A rocking wheel bogie hangs on each side of the AGV from a ground pin. We need the seat that ties this pin to the frame's side web.

x runs outwards from the vehicle's middle. The web is 10 mm steel from x = 227 to 237. The pin is 30 mm across, with a 46 mm collar that must seat square at x = 257. A 44 mm cap on the pin's inner end, drawn up by an M12 screw, pulls the collar tight.

Up to 3.6 kN acts upwards on the pin at x = 294. The two pins must lie in one line across the frame, although the frame is a weldment and will move as it cools. The pin has to come out again for service. Yearly need: 600.

The pin sticks out from a thin web, so its seat must be longer than the web is thick. I turn a boss from S235 bar, 60 mm across and 34 long, with a 30 mm bore. It passes through the web and is welded there, standing 20 mm out to x = 257 and 4 mm in.

About the middle of the bore the load makes 3.6 kN x 54 mm = 194 N·m. Even without the screw's clamping, the 34 mm bore resists that with a couple of about 8.5 kN, some 23 mm apart. At the web the boss itself sees only about 10 MPa.

The 60 mm face leaves 7 mm round the collar, and the inner end bears the 44 mm cap.

Bore and outer face are turned with stock and finished in the welded frame, which brings both pins into line. A 0.5 mm lead-in at the outer mouth guides the pin.

The model, in build123d:

```python
"""Pivot boss. z runs outwards along the brief's x; z = 0 is the outer face, at x = 257."""

from build123d import *

PIVOT_D = 30
BOSS_D = 60
BOSS_L = 34
LEAD_IN = 0.5


def outline(*corners):
    """A polygon; a corner's third number is its radius."""
    with BuildSketch() as s:
        Polygon(*[c[:2] for c in corners], align=None)
        for x, y, r in (c for c in corners if len(c) > 2 and c[2]):
            fillet(s.vertices().sort_by_distance((x, y, 0))[0], r)
    return s.sketch


def half_section(*profile):
    """A turned profile of (radius, z) points, ready to revolve about z."""
    return Plane.XZ * outline(*profile)


def turned(*profile):
    with BuildPart() as p:
        revolve(half_section(*profile), Axis.Z)
    return p.part


r, bore, c = BOSS_D / 2, PIVOT_D / 2, LEAD_IN

result = turned((bore, -BOSS_L), (r, -BOSS_L), (r, 0), (bore + c, 0), (bore, -c))
```
